The shoulder joint of a robot arm has a thin steel gear cup screwed to the end of its output shaft. The same screws must also hold the shaft's bearing, which the cup's boss does not reach. Design the piece between them.

- Shaft end: a Ø60 journal, with a Ø36 spigot standing 6 mm out of it and twelve M5 threads on Ø44.
- Bearing inner ring: Ø60 bore, with a shoulder of Ø68 recommended. Its face stands 0.03 mm proud of the journal's end.
- Cup: a Ø52 boss with a Ø36 bore and twelve Ø5.5 holes. Outside the boss its flexing floor lies 2 mm further from the shaft, with gauges 0.2 mm thick on the near side.
- A flat gauge lead crosses from radius 28 at the cup to 24.5 at the shaft, in line with a point midway between two screws.
- Peak torque 225 N·m; the screws are class 12.9.
- 2,000 a year.

The boss ends at Ø52 and the bearing's ring begins at Ø60, so the piece has to bridge that step without touching the cup's floor. A flat ring does it: Ø36.1 inside, Ø68 outside, 3 mm thick.

- The bore slips over the shaft's spigot, which also centres the cup.
- The outside matches the shoulder recommended for the bearing. Since the ring stands 0.03 mm proud, the plate presses on it first.
- Both faces are flat, and the plate ends level with the boss's seat, so the gauges keep 1.8 mm of air.
- Twelve Ø5.5 holes pass the M5 screws. At about 10.9 kN each they hold 12 x 10.9 x 0.15 x 22 mm = 432 N·m by friction, against 225.
- One Ø6 hole at radius 26.25 lets the gauge lead cross at a slant.

It is turned from 42CrMo4, because all the screws' force passes through it and its rim is bent over the ring. It is then drilled and blackened.

The model, in build123d:

```python
"""Heavy clamp plate. Lies under the cup's boss, whose screws draw it on to the shaft's end and the bearing's inner ring. The journal is turned 0.03 shorter than its ring; here both are taken to end at z = 17, and the cup's boss sits on the plate at z = 20."""

import math
from collections import namedtuple
from types import SimpleNamespace
from build123d import *

SEAM = 1  # gap between two links
BOARD_T = 1.6
PLATE_FACE = -SEAM
PILOT = 3
BEARING_W = 7
SPACER = 6
END_RIM = 3
RING_T = 1
ENCODER_GAP = 0.4
MOTOR_HUB_SLIDE = 0.6
LARGE = SimpleNamespace(  # J1 and J3: size 25 hat gear of 100:1, flexspline held and circular spline driven; 76 mm motor
    name="Large", gear="Large", large=True, size=25, ratio=101, gear_d=110, mount_pcd=102, out_d=85, out_pcd=77, screw=4, mount_d=4, mount_screw=40, spline_d=64, pilot_d=50,
    bore=29, journal=35, bearing="6807", bearing_d=47, tube_d=26, tube_bearing="F6705", tube_flange=(34, 1), tail_d=32, output_ring=(29, 45), motor_track=26,
    stator_d=76, magnet_d=46, stack=28, winding=4, casing_d=88, throat_d=94,
    post_pcd=82, post=3, post_length=40, lead_d=6.5, brake_d=72, brake_pcd=64, brake_length=19, brake_screw=20, board_d=90, plug_r=35, tab_y=3.2,
    spline_back=18, ring_front=19, ring_back=38, flex_back=41, sensor_back=45, seat=50, ledge=16, casing_end=92,
    motor="2.0 Nm at 12 A, 2.7 Nm peak", brake="2.5 Nm, 8 W",
    grams=dict(outer=520, inner=330, spline=250, flex=150, cam=190, sensor=130, stator=730, magnet=140, brake=400, disc=60))
SMALL = SimpleNamespace(  # J4 to J6: size 17 hat gear, likewise; 50 mm motor
    name="Small", gear="Small", large=False, size=17, ratio=101, gear_d=80, mount_pcd=74, out_d=60, out_pcd=54, screw=3, mount_d=3, mount_screw=30, spline_d=44, pilot_d=36,
    bore=19, journal=25, bearing="6805", bearing_d=37, tube_d=18, tube_bearing="F6703", tube_flange=(24.5, 0.8), tail_d=23, output_ring=(15, 30), motor_track=18.5,
    stator_d=50, magnet_d=33, stack=13, winding=4, casing_d=61, throat_d=68,
    post_pcd=55.5, post=2.5, post_length=35, lead_d=4.5, brake_d=49, brake_pcd=42, brake_length=14, brake_screw=16, board_d=66, plug_r=26.5, tab_y=2.6,
    spline_back=15, ring_front=16.5, ring_back=29, flex_back=31.5, sensor_back=35, seat=39, ledge=13, casing_end=67,
    motor="0.26 Nm at 2.3 A, 0.35 Nm peak", brake="0.4 Nm, 5 W",
    grams=dict(outer=220, inner=130, spline=100, flex=70, cam=70, sensor=60, stator=150, magnet=35, brake=130, disc=20))
HEAVY = SimpleNamespace(**vars(LARGE) | dict(  # size 32 cup gear of 160:1, circular spline held; a shorter 76 mm motor
    gear="Heavy", size=32, ratio=-160, mount_pcd=100, mount_d=5, mount_screw=45, out_d=87, spline_d=82, pilot_d=68, stack=21, throat_d=91,
    post_length=35, brake_length=14, brake_screw=16, ring_front=4, ring_back=17, spline_front=48, spline_back=62, sensor_back=62, seat=67, ledge=15, casing_end=102,
    motor="1.5 Nm at 12 A, 2.0 Nm peak", brake="1.6 Nm, 8 W",  # the brake holds 1.65 times J2's greatest load
    grams=dict(outer=180, inner=150, spline=440, flex=75, cam=300, sensor=15, stator=570, magnet=105, brake=300, disc=60)))
HEAVY.face, HEAVY.nose, HEAVY.cam_back, HEAVY.tube_front = -15, 29, 50, -2  # nose: how far the rotor shaft's front end is set back
for _u in (LARGE, SMALL):
    _u.face, _u.nose, _u.cam_back, _u.tube_front, _u.roller = PLATE_FACE, 0, _u.spline_back + 3, PLATE_FACE - PILOT, _u.screw
for _u in (LARGE, SMALL, HEAVY):
    _u.front_bearing = _u.seat - 2 - BEARING_W
    _u.stack_front = _u.seat + 0.5 + _u.winding
    _u.rear_bearing = _u.casing_end - 4
    _u.end_back = _u.casing_end + 6
    _u.brake_back = _u.end_back + _u.brake_length
    _u.tail, _u.shaft_end = _u.brake_back - 4, _u.brake_back + 4.5
    _u.tube_seat = _u.shaft_end + MOTOR_HUB_SLIDE
    _u.board = _u.casing_end + END_RIM + _u.post_length
    _u.output_ring_z, _u.motor_ring_z = (_u.board - chip - ENCODER_GAP - RING_T for chip in (0.9, 1.1))
    _u.bridge = _u.board + BOARD_T + SPACER
    _u.drive_d, _u.nose_d, _u.spigot_d = _u.journal - 1, _u.journal - 3, _u.bearing_d + 4.5
SLOT_PLAY = 0.5  # where a spigot or another pin centres a piece, its dowel lies in a slot that is so much longer than wide
CLEARANCE = {2: 2.4, 2.5: 2.9, 3: 3.4, 4: 4.5, 5: 5.5, 6: 6.6, 8: 9, 10: 11}
PITCH = {2: 0.4, 2.5: 0.45, 3: 0.5, 4: 0.7, 5: 0.8, 6: 1, 8: 1.25, 10: 1.5}
COUNTERSINK = {4.5: 9.2, 6.6: 14.8}


def polar(r, angle):
    return r * math.cos(math.radians(angle)), r * math.sin(math.radians(angle))


def circle_of(count, pcd, start=0.0):
    return [polar(pcd / 2, start + 360 * k / count) for k in range(count)]


def outline(corners):
    """A sketch through corners (x, y), or (x, y, radius) where they are rounded."""
    with BuildSketch() as sketch:
        Polygon(*[c[:2] for c in corners], align=None)
        for x, y, *radius in corners:
            if radius:
                fillet(sketch.vertices().sort_by_distance((x, y, 0))[0], radius[0])
    return sketch.sketch.face()


def turned(corners, at=Location()):
    """A half section (r, z) revolved about the z axis of at."""
    return at * Solid.revolve(Plane.XZ * outline(corners), 360, Axis.Z)


def prism(face, z0, z1, at=Location()):
    return at * Solid.extrude(Pos(0, 0, z0) * face, (0, 0, z1 - z0))


def chamfered(corners):
    """A lathe profile: corners (r, z), or (r, z, size) where they are chamfered."""
    points = []
    for k, (r, z, *size) in enumerate(corners):
        for other in (corners[k - 1], corners[(k + 1) % len(corners)]) if size else ():
            share = size[0] / math.dist((r, z), other[:2])
            points.append((r + (other[0] - r) * share, z + (other[1] - z) * share))
        points += [] if size else [(r, z)]
    return points


Holes = namedtuple("Holes", "name kind d points z0 z1 at", defaults=[Location()])


def drilled_size(holes):
    """Diameter and full-diameter depth of the drill that goes first."""
    depth = abs(holes.z1 - holes.z0)
    if holes.kind.startswith("tap"):
        return round(holes.d - PITCH[holes.d], 2), depth + (3 * PITCH[holes.d] if holes.kind == "tap" else 0)
    if holes.kind.startswith("ream"):
        return holes.d - 0.2, depth + (1 if holes.kind == "ream" else 0)
    return holes.d, depth


def slot_sketch(width, x, y):
    with BuildSketch() as slot, Locations((x, y)):
        SlotCenterToCenter(SLOT_PLAY, width, math.degrees(math.atan2(y, x)))
    return slot.sketch.face()


def drill(*sets):
    """Cuts sets of holes into the part that is being built."""
    tools = []
    for holes in sets:
        way, r = math.copysign(1, holes.z1 - holes.z0), holes.d / 2
        if holes.kind.startswith("slot"):
            tools += [prism(slot_sketch(holes.d, *p), holes.z0 - way, holes.z1, holes.at) for p in holes.points]
            continue
        profile = [(0, holes.z0 - way), (r, holes.z0 - way), (r, holes.z1), (0, holes.z1)]
        if holes.kind in ("tap", "ream"):
            d, depth = drilled_size(holes)
            floor = holes.z0 + way * depth
            profile[3:] = [(d / 2, holes.z1), (d / 2, floor), (0, floor + way * d / 2 * math.tan(math.radians(20)))]
        if holes.kind == "countersink":
            profile[1:2] = [(COUNTERSINK[holes.d] / 2 + 1, holes.z0 - way), (r, holes.z0 + way * (COUNTERSINK[holes.d] / 2 - r))]
        tool = turned(profile)
        tools += [holes.at * Pos(x, y) * tool for x, y in holes.points]
    if tools:
        add(tools, mode=Mode.SUBTRACT)


def cut(*tools):
    for tool in tools:
        add(tool, mode=Mode.SUBTRACT)


ROLLER_SHOULDERS = (68, 81)
CUP_FACE = 20
CUP_PILOT = 36
CUP_SCREWS = circle_of(12, 44, 15)
GAUGE_TAIL = 28
GAUGE_WAY = 24.5
CLAMP_PLATE_PROFILE = chamfered([(CUP_PILOT / 2 + 0.05, HEAVY.ring_back, 0.4), (ROLLER_SHOULDERS[0] / 2, HEAVY.ring_back, 0.3),
                                 (ROLLER_SHOULDERS[0] / 2, CUP_FACE, 0.3), (CUP_PILOT / 2 + 0.05, CUP_FACE, 0.3)])
CLAMP_PLATE_HOLES = [Holes("cup screws", "drill", CLEARANCE[5], CUP_SCREWS, CUP_FACE, HEAVY.ring_back),
                     Holes("gauges' tail", "drill", 6, [((GAUGE_TAIL + GAUGE_WAY) / 2, 0)], CUP_FACE, HEAVY.ring_back)]
profile = CLAMP_PLATE_PROFILE
holes = CLAMP_PLATE_HOLES
cuts = ()

with BuildPart() as piece:
    revolve(Plane.XZ * outline(profile), Axis.Z)
    cut(*cuts)
    drill(*holes)

result = piece.part
```
